Each axis of a camera head has a direct drive, and this is its fixed body. From its front face: a bearing of 52 mm outside diameter and 7 mm width rests with its inner side 9 mm deep; a motor stator, 96 mm across and 22 mm long, lies from 12 to 34 mm; a rear cap with the second bearing closes it at 42 mm, centred in the stator's bore by a spigot 3 mm long and held by four M3 screws on a 51 mm radius. The front is screwed against a head shell by six M4 screws on a 42 mm radius, inside a space 108.5 mm across. The worst axis carries 94 N m of overhang, or up to 1.8 kN on a bearing, and the stator's heat must reach the shell. We need 36 a year.

All seats lie on one axis, so the housing is turned from 6061-T6, which also conducts the stator's heat to the shell. The stator's seat is cut in the first chucking and the bearing's in the second. The stator's bore also centres the cap with the second bearing, so the second chucking grips the housing in that bore, on soft jaws turned in place, and the two seats run true to each other within 0.02 mm. An ordinary regrip can be 0.1 mm out, which would cramp the bearings.

The outside diameter is 108 mm. Round the 96 mm stator bore that leaves a 6 mm wall, enough for four M3 threads in the rear face.

The front is a disc 10.5 mm thick. It holds the 52 mm bearing seat and gives the six M4 screws their full thread. Behind the bearing a lip 1.5 mm thick, with a 48 mm bore, stops the outer ring. The rear cap has the opposite stop, so the bearings can stand back to back and resist the overhang. A small step 12 mm behind the front face locates the stator, which is glued in.

CAD program (CadQuery, mm):

```python
"""Drive housing. Housing and cap hold two angular contact bearings back to back, which spreads their support to 56."""

import cadquery as cq

DRIVE_D = 108
DRIVE_L = 42
CORE = {3: 2.5}

r = DRIVE_D / 2
body = (
    cq.Workplane("XZ")
    .polyline([
        (26.4, 0), (r - 0.6, 0), (r, -0.6), (r, -DRIVE_L), (48.5, -DRIVE_L), (48, 0.5 - DRIVE_L), (48, -12),
        (46, -12), (46, -10.5), (24, -10.5), (24, -9), (26, -9), (26, -0.4),
    ])
    .close()
    .revolve(360, (0, 0, 0), (0, 1, 0))
)

# Drive screws, tapped through the front
body = (
    body.copyWorkplane(cq.Workplane("XY"))
    .polarArray(42, 0, 360, 6)
    .circle(4 / 2)
    .cutBlind(-10.5)
)

# Cap screws, tapped blind into the rim: thread, core and drill point
m, depth = 3, 8
core_depth = depth + 2 * (m - CORE[m])
tapped = (
    cq.Workplane("XZ")
    .polyline([
        (0, 0), (m / 2, 0), (m / 2, depth), (CORE[m] / 2, depth),
        (CORE[m] / 2, core_depth), (0, core_depth + 0.3 * CORE[m]),
    ])
    .close()
    .revolve(360, (0, 0, 0), (0, 1, 0))
    .val()
)
cap_screws = (
    cq.Workplane("XY", origin=(0, 0, -DRIVE_L))
    .polarArray(51, 45, 360, 4)
    .eachpoint(lambda loc: tapped.moved(loc), useLocalCoordinates=True)
)

result = body.cut(cap_screws)
```
